Background: a hand latch at the tail of a drone keeps two battery packs in. It is pulled out a little against a spring, then turned. This part is its pivot. Distances run outward from the aluminium frame's face.

- M3 thread in the frame, on the pivot's axis.
- The hull's skin ends at 3 mm and has a 6.4 mm hole.
- Latch: 6.4 mm bore from 3 to 9 mm; it must turn 90 degrees freely however tight the screw is.
- Spring: 8.5 mm outside, 6.7 mm inside; bears on the latch at 9 mm and must be held at 8 mm length; 17 N, rising to 25 N.
- The latch has a shoulder at 15.2 mm, in a 14 mm recess; its pull must end after 1.8 mm.
- Wet, outdoors. 60 a year.

If the screw clamped the latch, the latch would jam or the screw would work loose. So a stainless sleeve stands on the frame and takes the clamping force itself, and the latch turns on it.

The body is 6 mm in diameter, 0.4 mm under the latch's bore and loose inside the spring. The 3.2 mm bore passes the M3 screw and leaves a 1.4 mm wall. The length under the flange is 17 mm: 3 to the hull's face, 6 for the latch and 8 for the spring.

A 13 mm flange, 1.5 mm thick, holds the spring and fits the latch's recess. The shoulder at 15.2 mm meets it after 1.8 mm, which ends the pull. Everything is round, so it is turned and drilled from 303 bar, with a small lead-in at the thin end.

CAD program (CadQuery, mm):

```python
"""Latch sleeve."""

import cadquery as cq

FRAME_INSET = 3
LATCH_T = 6
SPRING_L = 8
PIVOT_D, PIVOT_BORE = 6, 3.2
LATCH_GRIP = FRAME_INSET + LATCH_T + SPRING_L
LATCH_SLEEVE = [(5.6, 0), (PIVOT_D, 0.3), (PIVOT_D, LATCH_GRIP), (13, LATCH_GRIP), (13, LATCH_GRIP + 1.5)]


def turn(outside, bore):
    """Revolves an outline of (diameter, z) about the Z axis; the bore is a diameter."""
    inside = [(bore, outside[0][1]), (bore, outside[-1][1])]
    return (
        cq.Workplane("XZ")
        .polyline([(d / 2, z) for d, z in outside + inside[::-1]])
        .close()
        .revolve(360, (0, 0), (0, 1))
    )


result = turn(LATCH_SLEEVE, PIVOT_BORE)
```
